- Sits inside an acrylic guard door, opposite a hinge, under the nuts of the hinge's two screws.
- Door: 5 mm sheet, 1.8 kg, hung on two hinges 330 apart.
- Hinge: outside the door, 60 high, with M4 screws 18 above and below its middle. The nuts are self-locking, 7 across flats.
- Each screw is tightened to about 500 N. Acrylic crazes under lasting pressure of some 10 MPa.
- The door's edge is 14 from the screws' line, and a fixed post begins 2 beyond it.
- In view through the clear door; wiped with damp cloths.
- 240 a year.

A bare M4 nut would press on about 23 mm² of acrylic beside its hole: 500/23 = 22 MPa, twice what the sheet bears for long. A common plate under both nuts spreads the pull.

I make it 60 x 22, as high as the hinge, so the door is clamped between two faces of equal height. Less its holes and rounded corners that is about 1270 mm², and 1000 N over it makes 0.8 MPa on average. It is 2 mm thick, so that it does not simply dish under the nuts. Still, the acrylic bears more near them than further out: if the pull spreads no wider than at 45° through the plate, each nut presses on a ring 11 across, less the hole about 79 mm², and 500/79 = 6 MPa. That is under the 10 MPa too, but with far less to spare than the average suggests. From the screws' line it reaches 11 to either side, 3 short of the door's edge, and so stays clear of the post when the door swings.

It is laser-cut from 304 stainless, since it stays in view and gets wiped, and paint would crack under the nuts. The corners have a 4 mm radius.

The model, in CadQuery:

```python
"""Hinge backing. Spreads the hinge's load and its nuts' pull over the door's sheet"""

import cadquery as cq

HINGE_H = 60
HINGE_SCREWS = (-18, 18)
BACKING = (22, 2)
THREAD = {3: (0.5, 3.4, 6.5), 4: (0.7, 4.5, 8), 5: (0.8, 5.5, 9.5), 6: (1, 6.6, 11), 8: (1.25, 9, 14), 10: (1.5, 11, 17), 16: (2, 17.5, 26)}

holes = (
    cq.Workplane("XZ")
    .pushPoints([(0, z) for z in HINGE_SCREWS])
    .circle(THREAD[4][1] / 2)
    .extrude(-BACKING[1])
)

result = (
    cq.Workplane("XZ")
    .rect(BACKING[0], HINGE_H)
    .extrude(-BACKING[1])
    .edges("|Y")
    .fillet(4)
    .cut(holes)
)
```
